- Guides the sliding end of a door stay, and stops the cabinet's door at 105° before its edge levers on the frame.
- Datum: middle of the cabinet's width (x), front face (y), base (z).
- A vertical 5 mm pin slides along y = 13, from x = 120 with the door shut to x = −21.8 at 105°. It must never keep the door from shutting.
- Two brass washers, 10 across, grip this part from above and below with 59 N; the upper one runs at z = 55.
- Sill: its rear face, at y = 23.5, is flat from z = 23.5 to 43. Its lip, top at z = 46, runs forward under the pin.
- A door-switch plate 28 wide is fixed to the rear at x = 124, from z = 32 upward; a cable-tie mount at x = 30.
- Load: 50 N pushed at the lock puts 50 × 296 / 70 = 211 N into the stay.
- Indoors. 1,200 a year.

The pin runs in front of the sill's rear face and above its lip, so the rail is an angle. Its upright leg lies flat behind the sill and is spot welded there. Its flange reaches forward over the lip, with its top at z = 55.

The slot is the stop. Its left end meets the pin exactly at 105°. At the other end it runs 2 mm past the shut position, so the pin can't hold the door off its seal. It is 5.5 mm wide for the 5 mm pin.

Of the stay's 211 N, about 180 N acts along the slot. On 5 × 2 mm of its end that is 18 MPa, so 2 mm DC01 is enough.

The rail extends 25 mm beyond the pin's travel at both ends. On the right this also gives the switch plate, which reaches x = 138, its full width to be welded on.

The part is cut by laser, bent once, tumbled and powder-coated with the body.

The part in FreeCAD (millimetres):

```python
"""Stay rail. An angle behind the sill whose flange lies over the gutter; the middle of the pin's travel is the origin."""

import math
import FreeCAD as App
import Part
from FreeCAD import Vector

SKIN = 1.5  # roof, floor and door
HEAVY = 2  # gland plate, bearers, brackets, stay lug and rail, and core clamps
WIDTH = 400
STILE = 24
REBATE = 22
OPENING_X = WIDTH / 2 - STILE
GAP = 2
DOOR_W = 2 * (OPENING_X - GAP)
HINGE_X = -DOOR_W / 2 + 9
HINGE_Y = 7
PIN_D = 5
DOOR_SWING = 105
STAY_R = 95
STAY_Y = 13
STAY_L = 190
STAY_W = 14
STAY_SLOT = 5.5
STAY_RAIL_H, STAY_RAIL_END = 29, 25  # the rail, and its length beyond the pin's travel
STAY_X, SILL_Y = HINGE_X + STAY_R, REBATE + SKIN
STAY_OPEN = Vector(HINGE_X, HINGE_Y, 0) + App.Rotation(Vector(0, 0, 1), -DOOR_SWING).multVec(Vector(STAY_R, STAY_Y - HINGE_Y, 0))  # the lug's eye with the door open
STAY_TRAVEL = (STAY_OPEN.x + math.sqrt(STAY_L**2 - (STAY_Y - STAY_OPEN.y) ** 2), STAY_X + STAY_L)  # of the pin in the slot


def folded(x, front, back, bottom, t):
    """The section at x of an angle t thick with its top at z = 0, with a square bend of inside radius t."""
    y, z = back - 2 * t, -2 * t  # the middle of the bend
    c = math.sqrt(0.5)

    def line(a, b):
        return Part.makeLine(Vector(x, *a), Vector(x, *b))

    def bend(r):
        return Part.Arc(Vector(x, y, z + r), Vector(x, y + r * c, z + r * c), Vector(x, y + r, z)).toShape()

    return Part.Face(Part.Wire([
        line((front, 0), (y, 0)),
        bend(2 * t),
        line((back, z), (back, bottom)),
        line((back, bottom), (back - t, bottom)),
        line((back - t, bottom), (back - t, z)),
        bend(t),
        line((y, -t), (front, -t)),
        line((front, -t), (front, 0)),
    ]))


def slot(x, length, width):
    """A slot along X, centred on x, of the given overall length."""
    r = width / 2
    x1, x2 = x - length / 2 + r, x + length / 2 - r
    return Part.Face(Part.Wire([
        Part.makeLine(Vector(x1, -r, 0), Vector(x2, -r, 0)),
        Part.Arc(Vector(x2, -r, 0), Vector(x2 + r, 0, 0), Vector(x2, r, 0)).toShape(),
        Part.makeLine(Vector(x2, r, 0), Vector(x1, r, 0)),
        Part.Arc(Vector(x1, r, 0), Vector(x1 - r, 0, 0), Vector(x1, -r, 0)).toShape(),
    ]))


m, travel = HEAVY / 2, STAY_TRAVEL[1] - STAY_TRAVEL[0]
leg, overrun = SILL_Y + m - STAY_Y, 2
half = travel / 2 + STAY_RAIL_END
rail = folded(-half, -STAY_W / 2, leg + m, -STAY_RAIL_H, HEAVY).extrude(Vector(2 * half, 0, 0))
corners = [e for e in rail.Edges if abs(e.CenterOfMass.y + STAY_W / 2) < 1e-4 and abs(e.Length - HEAVY) < 1e-4]
rail = rail.makeFillet(4, corners)
rail = rail.cut(slot(overrun / 2, travel + PIN_D + overrun, STAY_SLOT).extrude(Vector(0, 0, -HEAVY)))

result = rail
Part.show(result)
```
